Where the column of a UV disinfection tower meets its base, one part has to centre three others and keep spilled liquid out of the joint.

Datum: the column's axis and the top of the base plate, z = 0. The column is a 168 mm tube with a 2 mm wall, and its end stands at z = 2. Six M6 screws on R78, from 0 degrees every 60, come up from below into the column and clamp everything. A 4 mm pin on R79 at 270 degrees sets the angle. Under z = 0 lie two separate plates, 5 and 4 mm thick, each with a 130 mm bore; they must be centred on the column. Cooling air and a cable rise through the middle, which needs at least 100 mm clear. Lamp sockets begin at R115.

A push at the column's top puts 160 N m on this joint. It is wiped with disinfectant, under UV-C. Yearly need: 500.

Everything here is round and concentric, so I turn it, from heavy 6061 tube so that the middle isn't cut to chips. It is anodised against the disinfectant, with its clamped faces left bare for the earth contact.

A spigot of 129.4 mm reaches 9 mm down, through both plates, and centres them with 0.3 mm of play on each side. Its bore of 120 mm leaves the air and cable their way. On top, a 169.2 mm recess takes the column with 0.6 mm all round, since an extruded tube isn't truly round.

The column stands on a 2 mm floor. The floor is clamped flat between column and plates, so the 160 N m passes through it as pressure and doesn't bend it. Six 6.6 mm holes and one of 4.3 let screws and pin through.

Outside the column a lip rises to 4.5 mm and slopes down to a 1.5 mm rim at 204 mm diameter. Drips on the lip run outward, and the rim stays 13 mm clear of the sockets. What runs down the column itself would collect in the 0.6 mm gap, which is 2.5 mm deep, and creep under the column's end to the bare faces. Wiping alone sends enough down to fill it. So once the screws are tight, the gap is filled all round with neutral-cure silicone sealant, which gives off no acid to attack the bare aluminium, and smoothed so that it slopes outward from the column onto the lip. The drips that run off the lip meet a second seam, under the rim: outside the column nothing presses the lip onto the plate, and the 0.5 mm chamfer on its lower edge would draw liquid in toward the same bare faces. A bead of the same sealant fills the chamfer and closes that seam all round. Whoever takes the column off must cut the sealant and lay it anew. Even so, this joint is for wiping, not for rinsing.

The model, in build123d:

```python
"""Foot flange."""

import math
from build123d import *

CLEAR = {2.5: 2.9, 3: 3.4, 4: 4.5, 6: 6.6, 8: 9}  # clearance holes


def polar(radius, angle, side=0):
    """The point at that radius and angle, moved sideways to the left."""
    c, s = math.cos(math.radians(angle)), math.sin(math.radians(angle))
    return radius * c - side * s, radius * s + side * c


PORT_R = 78
PORT_COUNT = 6
PORTS = [polar(PORT_R, 360 / PORT_COUNT * k) for k in range(PORT_COUNT)]
DOWEL_R = 79
DOWEL_ANGLE = 270
DOWEL_HOLE = 4.3
DOWEL = polar(DOWEL_R, DOWEL_ANGLE)
FLANGE_D, FLANGE_RIM, FLANGE_H, FLANGE_SEAT = 204, 1.5, 4.5, 169.2
FLANGE_FLOOR, FLANGE_BORE, FLANGE_PILOT, PILOT_L, FLANGE_LEAD = 2, 120, 129.4, 9, 0.5
COLUMN_HOLES = [(CLEAR[6], PORTS), (DOWEL_HOLE, [DOWEL])]


def pierced(groups):
    with BuildSketch() as holes:
        for d, places in groups:
            with Locations(places):
                Circle(d / 2)
    return holes.sketch


# Once the screws are tight, silicone sealant fills the gap round the column and closes the seam under the rim
pilot, rim, seat, lead = FLANGE_PILOT / 2, FLANGE_D / 2, FLANGE_SEAT / 2, FLANGE_LEAD
with BuildPart() as flange:
    with BuildSketch(Plane.XZ):
        Polygon((FLANGE_BORE / 2, -PILOT_L), (pilot - lead, -PILOT_L), (pilot, lead - PILOT_L), (pilot, 0), (rim - lead, 0), (rim, lead),
                (rim, FLANGE_RIM), (seat + 2, FLANGE_H), (seat + lead, FLANGE_H),
                (seat, FLANGE_H - lead), (seat, FLANGE_FLOOR), (FLANGE_BORE / 2, FLANGE_FLOOR), align=None)
    revolve(axis=Axis.Z)
    extrude(pierced(COLUMN_HOLES), FLANGE_FLOOR, mode=Mode.SUBTRACT)

result = flange.part
```
